- Top door of a switchboard's supply section; shows voltages, currents and breaker state.
- Datum: lower left corner of its 700 × 400 mm field, 1,676 mm above the floor; y runs back from the door face. Neighbours begin 4 mm outside.
- Devices: eight 22 mm lamps with 44 mm wide legends; three meters, 91.6 mm square and 60 mm deep; 22 mm emergency stop, 800 to 1,600 mm above the floor; 22 mm keyed control switch, no higher than 2,000 mm.
- Behind it a transformer reaches forward to y 46 at x 95 to 245, up to z 191.
- Frame face at y 25, with 8 mm foam to be squeezed by a quarter.
- Hinge axis x 11.5, y 7.5: 5 mm pin above, 4 mm below. Locks, 22 mm, at x 635, z 65 and 335. Restraint rope, 3 mm, at x 200, y 11.
- Dusty room, occasional drips. 40 a year.

Twelve devices share this door, and a transformer stands close behind it. That sets the height of the meters. With their middle at z 240, the left meter's case ends at z 194, 3 mm above the transformer's foremost part. The control switch stands between two meters in the same row, 1,676 + 240 = 1,916 mm above the floor. That is within reach for the switch, but would be 316 mm too high for the emergency stop, which IEC 61439-1 wants at 1,600 mm or lower. No place on this door is low enough, so it has no hole for the stop, which goes on the door below. That door's designer is asked for a 22.5 mm hole 1,500 mm above the floor, over the main breaker, and for the stop's wires and an earth lead across the hinge side.

The lamps have a row of their own at z 340. Their pitch of 50 mm leaves 6 mm between legends.

Laser cutting suits this many openings at 40 a year. The sheet is 1.9 mm steel, folded and powder coated. Meter cutouts are 92.4 mm square and the other devices' holes 22.5 mm. The control switch's hole has a keyway, 3.2 mm wide, so that the switch can't turn in the door.

Flanges 19 mm deep stop 6 mm from the frame and squeeze the foam by 25%.

The part in CadQuery (millimetres):

```python
"""Meter door."""

import cadquery as cq

SHEET = 1.9
CORNER_GAP = 0.2  # between the flanges of a pan; the weld that closes it is not drawn
GAP = 8
PAN = 19
PIVOT = 7.5  # from the door's face and edge
PIVOT_X = GAP / 2 + PIVOT
PIN_HOLE = 5.3
DOG_HOLE = 4.3
STAY_HOLE = 3.5
STAY_Y = 11
STAY_X = 200  # from the hinge edge, where its loop hangs clear of the devices
LOCK_INSET = 65
LOCK_FLATS = 20.2  # of the lock's 22.5 hole
DEVICE_HOLE = 22.5
KEYWAY = (3.2, 1.6)  # wide and deep, at the top of a rotary switch's 22 mm hole
METER_CUTOUT = 92.4  # meter 96 in cutout 92.4
DEVICE_PITCH = 50

WIDE, HIGH = 700, 400
LAMPS = [(225 + k * DEVICE_PITCH, HIGH - 60) for k in range(8)]
METERS = [(x, HIGH - 160) for x in (140, 350, 560)]
CONTROL_SWITCH = (455, HIGH - 160)


def folded(plane, u0, u1, deep, radius):
    """Section of a sheet with a flange folded back at each end."""
    bend = radius + SHEET
    return (
        plane.moveTo(u0, deep)
        .lineTo(u0, bend)
        .tangentArcPoint((u0 + bend, 0), relative=False)
        .lineTo(u1 - bend, 0)
        .tangentArcPoint((u1, bend), relative=False)
        .lineTo(u1, deep)
        .lineTo(u1 - SHEET, deep)
        .lineTo(u1 - SHEET, bend)
        .tangentArcPoint((u1 - bend, SHEET), relative=False)
        .lineTo(u0 + bend, SHEET)
        .tangentArcPoint((u0 + SHEET, bend), relative=False)
        .lineTo(u0 + SHEET, deep)
        .close()
    )


def pan(x0, x1, z0, z1, deep, radius):
    """A sheet on y = 0 with four flanges folded back."""
    bend, end = radius + SHEET, SHEET + CORNER_GAP
    upright = folded(cq.Workplane("XY", origin=(0, 0, z0 + bend)), x0, x1, deep, radius).extrude(z1 - z0 - 2 * bend)
    across = folded(cq.Workplane("ZY", origin=(x1 - bend, 0, 0)), z0, z1, deep, radius).extrude(x1 - x0 - 2 * bend)
    # the flanges close up at the corners
    sides = (
        cq.Workplane("XZ", origin=(0, deep, 0))
        .pushPoints([(x, (z0 + z1) / 2) for x in (x0 + SHEET / 2, x1 - SHEET / 2)])
        .rect(SHEET, z1 - z0 - 2 * end)
        .extrude(deep - bend)
    )
    ends = (
        cq.Workplane("XZ", origin=(0, deep, 0))
        .pushPoints([((x0 + x1) / 2, z) for z in (z0 + SHEET / 2, z1 - SHEET / 2)])
        .rect(x1 - x0 - 2 * end, SHEET)
        .extrude(deep - bend)
    )
    return upright.union(across).union(sides).union(ends)


door = pan(GAP / 2, WIDE - GAP / 2, GAP / 2, HIGH - GAP / 2, PAN, SHEET)

# drilled after folding
for hole, way in ((PIN_HOLE, 1), (DOG_HOLE, -1)):
    door = door.cut(
        cq.Workplane("XY", origin=(PIVOT_X, PIVOT, HIGH / 2)).circle(hole / 2).extrude(way * HIGH / 2)
    )
door = door.cut(
    cq.Workplane("XY", origin=(STAY_X, STAY_Y, HIGH - GAP / 2)).circle(STAY_HOLE / 2).extrude(-SHEET)
)

# two upright flats keep a lock from turning in its door
lock_places = [(WIDE - LOCK_INSET, z) for z in (LOCK_INSET, HIGH - LOCK_INSET)]
flats = cq.Workplane("XZ").pushPoints(lock_places).rect(LOCK_FLATS, 2 * DEVICE_HOLE).extrude(-SHEET)
locks = cq.Workplane("XZ").pushPoints(lock_places).circle(DEVICE_HOLE / 2).extrude(-SHEET).intersect(flats)
door = door.cut(locks)

devices = (
    cq.Workplane("XZ")
    .pushPoints([*LAMPS, CONTROL_SWITCH])
    .circle(DEVICE_HOLE / 2)
    .extrude(-SHEET)
)
keyway = (
    cq.Workplane("XZ")
    .center(CONTROL_SWITCH[0], CONTROL_SWITCH[1] + DEVICE_HOLE / 2)
    .rect(KEYWAY[0], 2 * KEYWAY[1])
    .extrude(-SHEET)
)
meters = cq.Workplane("XZ").pushPoints(METERS).rect(METER_CUTOUT, METER_CUTOUT).extrude(-SHEET)

result = door.cut(devices).cut(keyway).cut(meters)
```
